Design the push-in sleeve of a telescope eyepiece. It must follow the 1.25 inch standard, 31.75 mm outside, and accept M28.5 x 0.6 filters at its free end.

Take the shoulder of the eyepiece's plastic body as datum. Upward, the body has a recess 31.95 mm across and 6 mm deep, in which the sleeve is glued. Downward, the sleeve enters a socket 31.85 mm across and 25.2 mm deep. An M3 screw there presses on it 4 mm below the shoulder, with about 80 N. Inside, a field stop 20.8 mm across hangs down to 14.7 mm, and a filter must stay clear of it.

Users change eyepieces often, in the dark and with dewy hands, so it must slide in easily and keep its surface. One per telescope, 50,000 a year.

Since the outside is set by the standard and must be round and parallel, the sleeve is turned. Aluminium 6063-T6 tube stock keeps the swarf down, and one chucking does the outside, bore, thread and parting. Anodising protects the surface against sliding and dew.

It is 26 mm long: 6 mm in the body's recess and 20 mm below the shoulder. The lower 5 mm carry the filter thread, which therefore ends 15 mm below the shoulder, just short of the field stop. The socket's 25.2 mm depth leaves room to spare.

The bore is 27.9 mm, the core size of the filter thread. It leaves a wall of 1.9 mm, stiff enough for the clamp screw, and 1.6 mm outside the thread. A 0.4 mm chamfer at the free end helps it find the socket in the dark.

CAD program (FreeCAD, mm):

```python
"""Eyepiece barrel. z runs up from its free end; the body's shoulder is at z = 20."""

import FreeCAD as App
import Part
from FreeCAD import Vector

BARREL_D = 31.75
BARREL_IN = 20
BARREL_BORE = 27.9
BARREL_SEAT = 6
FILTER_THREAD = 28.5
FILTER_L = 5

r, bore = BARREL_D / 2, BARREL_BORE / 2

# A section of (r, z) corners, revolved about z.
section = [
    (FILTER_THREAD / 2, 0),
    (r - 0.4, 0),
    (r, 0.4),
    (r, BARREL_IN + BARREL_SEAT),
    (bore, BARREL_IN + BARREL_SEAT),
    (bore, FILTER_L),
    (FILTER_THREAD / 2, FILTER_L),
]
wire = Part.makePolygon([Vector(x, 0, z) for x, z in section + section[:1]])
result = Part.Face(wire).revolve(Vector(0, 0, 0), Vector(0, 0, 1), 360)

Part.show(result)
```
